- Joins an upright post to the yoke that carries the wafer pads, reaching through a window in a wall.
- Datum: the post's flat face (x = 0, positive towards the wafer), the middle (y = 0) and the yoke's seat (z = 0).
- Post: 4.5 mm screw holes at y = ±8 and 4 mm dowel holes at y = ±16, all at z = -5.
- Yoke: rests on top, with a groove 42.6 mm wide and 1.5 mm deep that must be able to slide ±0.3 mm in y for setting. Its M3 screws come from above at x = 12, y = ±16.
- Room: the window is 52 mm wide with its sill at z = -15. A sensor bracket crosses at x = 20.
- Load: one pad may take 11.8 N, on a line through the wafer axis (x = 184), 27.8° off the x direction.
- The yoke is set on a gauge and must then stay put.
- Charge drains from yoke to post. Cleanroom.
- Annual quantity: 600.

A solid block, 19 x 42 x 10 mm, does this job. The 42 mm width gives the 42.6 mm groove its ±0.3 mm of setting. It also leaves 5 mm to each side of the window, and the 10 mm thickness leaves 5 mm above the sill. At 19 mm long, the block ends 1 mm short of the sensor bracket.

The worst load twists the joint at the post by 11.8 x 184 x sin 27.8° = 1.0 N m. If one M4 screw takes it all, 29 mm from the far edge, it pulls 1.0/0.029 = 35 N, which is little for an M4.

Two 4 mm dowels, 32 mm apart, sit tight in the back and fix the shelf's place on the post. In a 10 mm thickness they have 3 mm of metal above and below.

The M3 threads for the yoke go right through, clear of the dowel holes behind them.

It is milled from aluminium 6061-T6. Electroless nickel keeps all its faces conductive, which anodising wouldn't.

CAD program (build123d, mm):

```python
"""Shelf. Unlike the brief, x = 0 is the end towards the wafer and z = 0 the underside: the post's face is at x = 19, the yoke's seat at z = 10.
SHELF_X, YOKE_SCREW_X and POST_X are measured from the wafer's axis."""

from build123d import *

HANG = (Align.CENTER, Align.CENTER, Align.MAX)
UP = (0, 0, 1)
RIGHT = (1, 0, 0)
BOTH = (1, -1)
PITCH = {2: 0.4, 2.5: 0.45, 3: 0.5, 4: 0.7, 5: 0.8, 6: 1, 8: 1.25}
DOWEL_FIT = 0.02  # dowels are tight on one side and free on the other
REAM_STOCK = 0.2
LEAD_IN = 0.3
DOWEL_D = 4
DOWEL_L = 12
DOWEL_TIGHT = DOWEL_D - DOWEL_FIT
YOKE_SCREW_X = 172
YOKE_SCREW_Y = 16
SHELF_X, SHELF_W, SHELF_T, SHELF_CORNER = 165, 42, 10, 3
POST_X = 184
SHELF_SCREW_Y = 8
SHELF_DOWEL_Y = 16
SHELF_THREAD = 9.5


def facing(way, x, y, z):
    """A place whose z axis points that way."""
    return Plane((x, y, z), x_dir=UP if way[2] == 0 else RIGHT, z_dir=way).location


def drill(places, diameter, depth):
    with Locations(*places):
        Cylinder(diameter / 2, depth, align=HANG, mode=Mode.SUBTRACT)


def tap_blind(places, size, depth):
    drill(places, size - PITCH[size], depth + 3 * PITCH[size])
    drill(places, size, depth)


def ream(places, diameter, depth):
    """A fitting hole with a lead-in."""
    drill(places, diameter, depth)
    with Locations(*places):
        Cone(diameter / 2, diameter / 2 + LEAD_IN, LEAD_IN, align=HANG, mode=Mode.SUBTRACT)


def ream_blind(places, diameter, depth, spare=1):
    drill(places, round(diameter - REAM_STOCK, 1), depth + spare)
    ream(places, diameter, depth)


length = POST_X - SHELF_X
with BuildPart() as shelf:
    Box(length, SHELF_W, SHELF_T, align=(Align.MIN, Align.CENTER, Align.MIN))
    chamfer(shelf.edges().filter_by(Axis.Z).group_by(Axis.X)[0], SHELF_CORNER)
    drill([(YOKE_SCREW_X - SHELF_X, j * YOKE_SCREW_Y, SHELF_T) for j in BOTH], 3, SHELF_T)  # M3
    tap_blind([facing(RIGHT, length, j * SHELF_SCREW_Y, SHELF_T / 2) for j in BOTH], 4, SHELF_THREAD)
    ream_blind([facing(RIGHT, length, j * SHELF_DOWEL_Y, SHELF_T / 2) for j in BOTH], DOWEL_TIGHT, DOWEL_L / 2)

result = shelf.part
```
